The arm of a desktop engraver sticks out level from a carriage, and a trolley with the laser rolls along it. Positions run along the arm from the middle of the carriage's rail.

- It lies on a flat plate that ends at 43. Two 6 mm pins stand 4 proud of the plate at -53 and 36.5 and must set its direction; M4 screws come up at -42 and 27.
- Trolley wheels of 24 mm, with 45 degree flanks and a 6.3 tread, run above and below. Their axles are 42 apart in height, and the rims sink in 1 mm. The outermost wheel centre reaches 259.5.
- A 6 mm belt runs along both sides at mid-height, from a pulley at -80 to an idler at 279. The idler's flanges are 11.5 across, and it stands on a bracket clamped under the arm's tip.
- The trolley weighs up to 0.37 kg and travels to 234. Droop from it: 0.05 mm at most.
- Quantity: 4,000 a year.

Wheels above and below, and a belt on each side, need a groove in all four faces. Axles 42 apart with rims 1 mm deep leave 20 mm between faces, so the 20 x 20 V-slot profile fits as it comes. The lower groove, 6.2 wide, also takes the 6 mm pins and the nuts for screws and bracket. The part is then only a saw cut, anodised, in 6063-T6.

Stiffness is checked at the far stop, 234 - 43 = 191 mm past the plate. With about 7,000 mm⁴, 3.6 N bends it 3.6 x 191³ / (3 x 69,000 x 7,000) = 0.02 mm.

The length is 330, from -58 to 272. The inner end covers the pin at -53. The outer end stops 1.25 mm short of the idler's flanges and still carries the last wheel with 12 mm to spare.

CAD program (OpenSCAD, mm):

```openscad
// Arm. It runs along z from its inner end: z = 0 here is -58 in the brief.

$fn = 96;

CELL = 20;
PROFILE_CORNER = 1.5;
SLOT_MOUTH = 8.2;
SLOT_THROAT = 6.2;
SLOT_LIP = 1.6;
SLOT_DEEP = 6.1;
SLOT_WIDE = 11;
SLOT_FLOOR = 6.1;
SCORE_W = 1;  // the line along each slot's floor
SCORE_DEEP = 0.3;
CORE_D = 4.2;
ARM_L = 330;
eps = 0.01;

// One V-slot, open towards +y.
module slot() {
    face = CELL / 2;
    vee = (SLOT_MOUTH - SLOT_THROAT) / 2;
    floor_y = face - SLOT_DEEP;
    slope = (SLOT_WIDE - SLOT_FLOOR) / 2;
    half = [
        [SLOT_MOUTH / 2, face + eps],
        [SLOT_MOUTH / 2, face],
        [SLOT_THROAT / 2, face - vee],
        [SLOT_THROAT / 2, face - SLOT_LIP],
        [SLOT_WIDE / 2, face - SLOT_LIP],
        [SLOT_WIDE / 2, floor_y + slope],
        [SLOT_FLOOR / 2, floor_y],
        [SCORE_W / 2, floor_y]
    ];
    polygon(concat(
        [for (p = half) [-p[0], p[1]]],
        [[0, floor_y - SCORE_DEEP]],
        [for (i = [len(half) - 1 : -1 : 0]) half[i]]
    ));
}

// The section of a V-slot profile that is one cell wide.
module profile_section() {
    difference() {
        offset(r = PROFILE_CORNER)
            square(CELL - 2 * PROFILE_CORNER, center = true);
        for (turn = [0, 90, 180, 270])
            rotate(turn) slot();
        circle(d = CORE_D);
    }
}

linear_extrude(height = ARM_L) profile_section();
```
